This part fills the 254 mm square opening of a welded aluminium tube frame and ties it to the spindle on which a glass lifter turns. From the opening's centre, a 29.95 mm spindle passes through; its flange lies behind, with four M6 screws on a 45 mm circle, on the diagonals. A steel disc lies in front, located by two 10 mm dowels 55 mm above and below centre and clamped by M4 screws at 97 mm radius, at 45 and 225 degrees. At 76.2 mm radius a 12 mm plunger reaches 2 mm behind the disc, at 0, 60, 90, 150, 180, 240, 270 and 330 degrees. Two hose fittings need M4 threads at (27, -93) and (86, -15). With the frame flat, the spindle pulls with 3.6 kN, plus 157 N m. With it upright, the 320 kg load hangs up to 106 mm behind the plate's middle, so the spindle bends the plate with 330 N m. The frame also passes through every tilt between. Metal near a weld yields at 115 MPa; a factor of 2 is required. 600 a year.

To weld to the frame, the plate is of the same alloy, 6061-T6. A laser cuts the 254 mm square with 3 mm corners, and the holes that locate are finished afterwards.

Thickness follows from the edge, where welding softens the metal. A clamped square plate under a central pull P sees about 0.75 P / t² there. At 10 mm that is 27 MPa, against 57 MPa allowed, and the off-centre moment adds about 12 MPa, 39 MPa in all. Upright, the pull is gone, but 330 N m gives about 25 MPa. Part-way through the tilt the two cases add up to at most √(39² + 25²), about 46 MPa, which 10 mm still carries.

The spindle's seat is bored to 30 mm. The dowel holes are 9.97 mm, so the dowels press in and stay when the disc is changed. Eight pockets, 13 mm wide and 3.5 mm deep, give the plunger's nose 1.5 mm to spare. They stay blind to keep metal in the plate. All screws have threads through the full 10 mm, so no nuts are needed behind.

The part in OpenSCAD (millimetres):

```openscad
// Frame plate.

$fn = 96;
eps = 0.01;

LEAD_IN = 0.5;
DOWEL_PRESS = 0.03;  // a dowel's hole is reamed so much under size
M4 = 4;
M6 = 6;

TUBE = 63.5;
FRAME_HALF = 190.5;
OPENING_HALF = FRAME_HALF - TUBE;
ARM_ANGLE = 30;
PLATE_T = 10;
PLATE_CORNER = 3;
STOP_RADIUS = 76.2;
STOP_POCKET = 13;
STOP_POCKET_DEPTH = 3.5;
STOP_POINTS = [for (quarter = [0:90:270], offset = [0, -ARM_ANGLE]) polar(STOP_RADIUS, quarter + offset)];
WEAR_SCREWS = [for (a = [45, 225]) polar(97, a)];
DOWEL_D = 10;
DOWELS = [for (a = [90, 270]) polar(55, a)];  // they carry the stop torque into the frame; the screws only clamp
SPINDLE_BORE = 30;
SPINDLE_SCREWS = [for (a = [45:90:315]) polar(22.5, a)];
WYE_EAR = [-2, 12];
WYE = [25, -105];
WYE_SCREW = WYE + [-WYE_EAR.x, WYE_EAR.y];
LINE_CLIP_REACH = 11;
LINE_CLIP = [75, -15];
LINE_SCREW = LINE_CLIP + [LINE_CLIP_REACH, 0];

function polar(radius, angle) = radius * [cos(angle), sin(angle)];

module through(d) {
    translate([0, 0, -eps])
        cylinder(d = d, h = PLATE_T + 2 * eps);
}

// A reamed or bored hole with its lead-in.
module seat(d) {
    through(d);
    translate([0, 0, -eps])
        cylinder(r1 = d / 2 + LEAD_IN + eps, r2 = d / 2 - eps, h = LEAD_IN + 2 * eps);
}

module plate() {
    difference() {
        linear_extrude(PLATE_T)
            offset(r = PLATE_CORNER)
                square(2 * (OPENING_HALF - PLATE_CORNER), center = true);

        seat(SPINDLE_BORE);

        for (p = STOP_POINTS)
            translate([p.x, p.y, PLATE_T - STOP_POCKET_DEPTH])
                cylinder(d = STOP_POCKET, h = STOP_POCKET_DEPTH + eps);

        for (p = DOWELS)
            translate([p.x, p.y, PLATE_T])
                mirror([0, 0, 1])
                    seat(DOWEL_D - DOWEL_PRESS);

        for (p = concat(WEAR_SCREWS, [WYE_SCREW, LINE_SCREW]))
            translate(p)
                through(M4);

        for (p = SPINDLE_SCREWS)
            translate(p)
                through(M6);
    }
}

plate();
```
